A carton clamp on a manipulator tilts through 90°. It hangs on two of these parts, one on each side of a mast, and two links push them round. Sizes run forward and up from the tilt axis.

- At the axis: a flanged dry bush, 23 mm outside, 11.5 mm long with its 1.5 mm flange, on a fixed 20 mm pin.
- Drive pin: 20 mm, at 215 forward and 62 down, fixed in both parts.
- Clamp: a flat saddle plate, its top 57 below the axis, reaching from 10 behind the axis to 100 in front. It is welded to both parts.
- The links push with up to 5.1 kN in all, in changing directions.
- Both holes must line up across the pair.

Make 240 a year.

Axis, saddle and drive pin lie in one plane, so a single flat plate joins them. It is laser-cut from S355, 10 mm thick, which is just the length of the bush behind its flange.

The lower edge is straight for 100 mm at 57 below the axis and stands on the saddle, which gives a long weld. Beyond the saddle's edge the plate runs out to the drive pin as a tapering arm.

That arm is worst loaded where it leaves the saddle. There it is about 54 mm deep: 2.55 kN × 119 mm over 4,860 mm³ gives 62 MPa.

The plate has a 28 mm radius round the 23 mm bush hole and 22 mm round the 20 mm pin hole, so 16.5 and 12 mm of steel remain. Welding pulls the plates a little, so the laser cuts both holes 2 mm smaller than drawn, and they are bored and reamed to size in line across the pair afterwards.

The part in build123d (millimetres):

```python
"""Tilt crank. The origin is the tilt axis."""

import math
from build123d import *

SMALL_PIN_D = 20
MAST_X = -45
TILT_Z = -1820
CRANK_PIN = (170, -1882)
TILT_T = 10
TILT_BUSH = (23, 30, 1.5)
BEAM_TOP = -1885
SADDLE_T = 8
Z = Vector(0, 0, 1)


def tangent(first, second, inset=0):
    """The straight from one round to the next, anticlockwise round the piece, and set in by inset."""
    a, b = Vector(*first[:2]), Vector(*second[:2])
    along = (b - a).normalized()
    lean = (second[2] - first[2]) / (b - a).length
    inward = along * lean + Z.cross(along) * math.sqrt(1 - lean ** 2)
    return a - inward * (first[2] - inset), b - inward * (second[2] - inset)


def run_of(rounds, inset=0):
    """Straights and arcs along a row of rounds."""
    straights = [tangent(a, b, inset) for a, b in zip(rounds, rounds[1:])]
    edges = [Edge.make_line(*straights[0])]
    for (a, b), (c, d) in zip(straights, straights[1:]):
        if (c - b).length > 1e-6:
            edges.append(Edge.make_tangent_arc(b, b - a, c))
        edges.append(Edge.make_line(c, d))
    return edges


def outline(rounds):
    return Face(Wire(run_of([*rounds, *rounds[:2]])[:-1]))


x, z = CRANK_PIN[0] - MAST_X, CRANK_PIN[1] - TILT_Z
sole = BEAM_TOP + SADDLE_T - TILT_Z
with BuildPart() as crank:
    with BuildSketch():
        add(outline([(0, 0, 28), (0, sole, 0), (100, sole, 0), (x, z, 22)]))
    extrude(amount=TILT_T)
    Hole(TILT_BUSH[0] / 2)
    with Locations((x, z)):
        Hole(SMALL_PIN_D / 2)

result = crank.part
```
